Three motor phases meet their supply cable on this board, inside an earthed metal box. Link voltage is 200 V; each phase carries 10 A, 30 A at peak.

Take the midpoint between the two mounting pads as origin, with the pads' tops at zero height. The M3 screws lie 31 mm to either side. The box leaves 12 mm behind, 35 mm in front, 34.5 mm to each side and 28 mm above. Its floor is 6 mm below, and two earthed screw heads, 4 mm in front and 17.5 mm to each side, end 1.1 mm below the pads. Keep live metal 5.5 mm from them.

Each phase has an M4 x 16 brass stud with a head 7 mm across flats and 2.8 mm high. Its ring lugs reach 14 mm forward, and its nuts need a 7 mm socket, which is 12 mm in outside diameter. A brake terminal block, 18 by 8 by 12 mm, shares one M3 screw by its 2 mm foot. Make 6,000 a year, for 110 °C.

A hot terminal must not soften its support, so I mould the board in bakelite. Compression moulding gives cells, pockets and holes in one step.

The studs stand 15 mm apart, each in a cell open to the front. The walls are 1.9 mm thick at the top and 23 mm high and reach 3 mm past the lugs, so a lug that turns can't touch its neighbour. A cell is 13.1 mm wide at the top and about 12.6 mm at the floor, enough for the socket.

The stud heads sit in hexagon pockets that keep them from turning. The seat is 7.5 mm above the underside, so a head ends at 4.7 mm and stays 5.8 mm above the earthed screws. Raised pads round the studs lengthen the surface path.

One mounting ear is 5 mm thick. The other is 3 mm, and the brake block's 2 mm foot makes up the difference, so both M3 screws are alike.

The model, in build123d:

```python
"""Terminal board."""

from functools import cache
from build123d import *

CLEAR = {3: 3.4, 4: 4.5}
TERMINAL_X = 12.5
TERMINAL_SIZE = (12, 68, 8.5)
TERMINAL_PAD = 1.5
TERMINAL_SCREW_Y = 31
STUD_X = 2.5
STUD_Y = 4
STUD_PITCH = 15
STUD_SEAT = 7.5
LUG_REACH = 14
STUDS = [STUD_Y + k * STUD_PITCH for k in (1, 0, -1)]  # U, V, W
BARRIER_T, BARRIER_H, BARRIER_OUT, TERMINAL_DECK, TERMINAL_EAR = 1.9, 23, 3, 3, 5  # each stud's cell reaches past its lugs, and takes a socket of 12 mm outside diameter
BRAKE_BLOCK, BRAKE_BLOCK_Y = (18, 8, 12), -24  # the brake's own terminals
LOW = (Align.CENTER, Align.CENTER, Align.MIN)
TERMINAL_SCREWS = [(TERMINAL_X, y * TERMINAL_SCREW_Y) for y in (-1, 1)]
CELL_FRONT, CELL_BACK = STUD_X - LUG_REACH - BARRIER_OUT, STUD_X + (STUD_PITCH + BARRIER_T) / 2
CELLS_W = len(STUDS) * STUD_PITCH + BARRIER_T


@cache
def make_terminal_board():
    """Three cells that are open to the front, for the phases, and a deck outside of them for the brake's terminals."""
    wide, long, high = TERMINAL_SIZE
    with BuildPart() as board:
        with BuildSketch(Plane.XY.offset(BARRIER_H)):
            with Locations((CELL_FRONT, STUD_Y)):
                RectangleRounded(CELL_BACK - CELL_FRONT, CELLS_W, 0.8, align=(Align.MIN, Align.CENTER))
        extrude(amount=-BARRIER_H, taper=-1)
        for way, thick in ((1, TERMINAL_EAR), (-1, TERMINAL_DECK)):
            with BuildSketch():
                with Locations((0, way * (long - wide) / 2)):
                    RectangleRounded(wide, wide, 3)
            extrude(amount=thick, taper=2)
        with BuildSketch():
            with Locations((0, BRAKE_BLOCK_Y + 1)):
                RectangleRounded(BRAKE_BLOCK[0], BRAKE_BLOCK[1] + 2, 1)
        extrude(amount=TERMINAL_DECK, taper=2)
        clear = STUD_PITCH - BARRIER_T
        for floor, back in ((high, CELL_BACK - BARRIER_T), (TERMINAL_DECK, STUD_X - clear / 2)):
            with BuildSketch(Plane.XY.offset(BARRIER_H)):
                with Locations([(back, y) for y in STUDS]):
                    RectangleRounded(2 * LUG_REACH, clear, 2, align=(Align.MAX, Align.CENTER))
            extrude(amount=floor - BARRIER_H, taper=1, mode=Mode.SUBTRACT)
        with Locations([(STUD_X, y, high) for y in STUDS]):  # raised seats lengthen the creepage path
            Cone(4.5, 4.3, TERMINAL_PAD, align=LOW)
        with BuildSketch():  # the heads lie deep in hexagon pockets, over 5.5 from the box and its screws
            with Locations([(STUD_X, y) for y in STUDS]):
                RegularPolygon(3.68, 6, major_radius=False)
        extrude(amount=STUD_SEAT, taper=1, mode=Mode.SUBTRACT)
        with Locations([(STUD_X, y, STUD_SEAT) for y in STUDS]):
            Cone(2.15, 2.05, high + TERMINAL_PAD - STUD_SEAT, align=LOW, mode=Mode.SUBTRACT)
        with Locations([(0, y) for _, y in TERMINAL_SCREWS]):
            Cone(CLEAR[3] / 2 + 0.1, CLEAR[3] / 2, TERMINAL_EAR, align=LOW, mode=Mode.SUBTRACT)
    return board.part


result = make_terminal_board()
```
